In a motorised knee brace, a small bevel pinion drives the knee shaft through this wheel. All depths are measured along the knee shaft, from the crossing of the two axes toward the leg.

Requirements:
- Pinion: 16 teeth, module 1.375, 20°, addendum 1.1 mm, 10 mm face, axes at 90°. Knee speed is one third of pinion speed.
- Shaft: 14.98 mm, with a 5 mm wide, 16 mm long key centred at 9.75 mm; its top is 9.5 mm from the axis.
- Located between two 17.9 mm shims, at depths of 1.5 and 18 mm. It may touch nothing else there.
- A fixed lug for the pinion's bush reaches down to 6 mm depth, between radii of 13.4 and 23.1 mm.
- A fixed wall ends at 1 mm depth, a plate with a 24 mm hole round the shaft begins at 17.5 mm, and fixed feet stand at 35 mm radius.
- 15.3 Nm at worst, reversing; no play on the shaft. 100 needed yearly.

The ratio gives 48 teeth and a tip diameter of 66.7 mm, which clears the feet by more than 1.5 mm. At the mean radius of 28.3 mm, 15.3 Nm puts 541 N on a tooth, so this is hardened 42CrMo4: turned, gaps copied with ball mills, bore ground, and lapped with its pinion.

The fixed lug shapes the front. I hollow it between the 25 mm hub and the teeth, which leaves 0.9 mm inside the lug. The teeth begin at 7 mm depth, 1 mm past the lug's end. The hollow goes on to 12.5 mm depth, well past the lug, and leaves a 3 mm web. Six 8 mm holes lighten that further.

The hub is 16.5 mm long and fills the space between the shims. Both its ends step down to 17.5 mm, so they press on the shims alone. The key bears on 11 × 2.4 mm of hub: 15.3 Nm at 8.3 mm is 1,840 N, or about 70 MPa. The bore is bonded to the shaft against play.

CAD program (build123d, mm):

```python
"""Bevel wheel, drawn with the crossing of the two axes at the origin and +Z toward the leg."""

import math
from build123d import *

MODULE, PINION_TEETH, WHEEL_TEETH, FACE_WIDTH = 1.375, 16, 48, 10  # this module lets a 1 mm cutter reach the roots
PRESSURE_ANGLE, ADDENDUM, BACKLASH = 20, 0.8 * MODULE, 0.12  # stub teeth, with this play on each gear
FLANK_DEPTH = {PINION_TEETH: 0.75, WHEEL_TEETH: 0.95}  # how far the involute runs below the pitch circle
MOTOR_Z = 42.5  # from the middle of the brace's upright out to the crossing; FRAME_Z, BEARING_Z and WHEEL_Z count from there too
KEY_W = 5
KEY_TOP = 9.8
WHEEL_NOSE, WHEEL_WEB, WHEEL_BACK, WHEEL_HUB, WHEEL_HOLE, WHEEL_PCD = 1.5, 12.5, 15.5, 25, 8, 36
BEARING_BORE = 15
BEARING_W = 5
SHOULDER_D = 17.5
SHIM_T = 0.5  # one on each side of the wheel; the mesh is set with other thicknesses before the wheel is bonded
FRAME_Z = 18
BEARING_Z = FRAME_Z + 1
WHEEL_Z = BEARING_Z + BEARING_W + SHIM_T


def patch(x0, x1, y0, y1, radius=0.0):
    """A rectangle between these edges, with round corners."""
    face = Face(Wire.make_polygon([(x0, y0), (x1, y0), (x1, y1), (x0, y1)]))
    return face.fillet_2d(radius, face.vertices()) if radius else face


def turned(points):
    """The section of a round piece, from (radius, z) points."""
    return Face(Wire.make_polygon([(r, 0, z) for r, z in points]))


CONE_L = MODULE / 2 * math.hypot(PINION_TEETH, WHEEL_TEETH)


def pitch_plane(teeth):
    """Square to a pitch cone at its large end: y runs from a tooth's root to its tip."""
    radius = MODULE * teeth / 2
    point = Vector(radius, 0, math.sqrt(CONE_L ** 2 - radius ** 2))
    return Plane(point, x_dir=(0, -1, 0), z_dir=point)


def on_back_cone(teeth, height):
    """Radius and z of the point that stands this high above the pitch circle."""
    point = pitch_plane(teeth).from_local_coords((0, height))
    return point.X, point.Z


def gap_outline(teeth):
    """One tooth gap at the large end: involute flanks and a full round root."""
    pitch_r = MODULE * teeth / 2 * CONE_L / pitch_plane(teeth).origin.Z
    base_r, low_r = pitch_r * math.cos(math.radians(PRESSURE_ANGLE)), pitch_r - FLANK_DEPTH[teeth]

    def involute(r):
        angle = math.acos(min(base_r / r, 1))
        return math.tan(angle) - angle

    def flank(r):
        angle = (math.pi * MODULE / 2 + BACKLASH) / (2 * pitch_r) + involute(r) - involute(pitch_r)
        return Vector(r * math.sin(angle), r * math.cos(angle) - pitch_r)

    right = [flank(low_r + (FLANK_DEPTH[teeth] + ADDENDUM + 0.3) * k / 7) for k in range(8)]
    with BuildSketch() as gap:
        with BuildLine():
            side = Spline(*right)
            mirror(side, Plane.YZ)
            TangentArc(right[0], (-right[0].X, right[0].Y), tangent=-(side % 0))
            Line(right[-1], (-right[-1].X, right[-1].Y))
        make_face()
    return gap.face()


def tooth_gap(teeth):
    """The gap tapers toward the apex."""
    heel = pitch_plane(teeth) * gap_outline(teeth).outer_wire()
    return Solid.make_loft([heel.scale(f, about=(0, 0, 0)) for f in (0.66, 1.05)], ruled=True)


WHEEL_TOE = MODULE * WHEEL_TEETH / 2 * (1 - FACE_WIDTH / CONE_L)


def wheel_section():
    """The turned blank; its front is hollowed afterwards."""
    tip, root, bore, seat = on_back_cone(WHEEL_TEETH, ADDENDUM), on_back_cone(WHEEL_TEETH, -2.6), BEARING_BORE / 2, SHOULDER_D / 2
    toe, heel, hub = tip[1] * WHEEL_TOE / tip[0], MOTOR_Z - WHEEL_Z, WHEEL_HUB / 2
    return [(bore, WHEEL_NOSE), (seat, WHEEL_NOSE), (seat, WHEEL_NOSE + 1), (hub, WHEEL_NOSE + 1), (hub, toe), (WHEEL_TOE, toe), tip, root,
            (root[0], WHEEL_BACK), (hub, WHEEL_BACK), (hub, heel - 1.5), (seat, heel - 1.5), (seat, heel), (bore + 0.4, heel), (bore, heel - 0.4)]


with BuildPart() as wheel:
    revolve(turned(wheel_section()), Axis.Z)
    with BuildSketch():
        Circle(WHEEL_TOE)
        Circle(WHEEL_HUB / 2, mode=Mode.SUBTRACT)
    extrude(amount=WHEEL_WEB, mode=Mode.SUBTRACT)
    with PolarLocations(0, WHEEL_TEETH):
        add(tooth_gap(WHEEL_TEETH), mode=Mode.SUBTRACT)
    with BuildSketch():
        with PolarLocations(WHEEL_PCD / 2, 6, 30):
            Circle(WHEEL_HOLE / 2)
        add(patch(0, KEY_TOP, -KEY_W / 2, KEY_W / 2))
    extrude(amount=MOTOR_Z, mode=Mode.SUBTRACT)

result = wheel.part
```
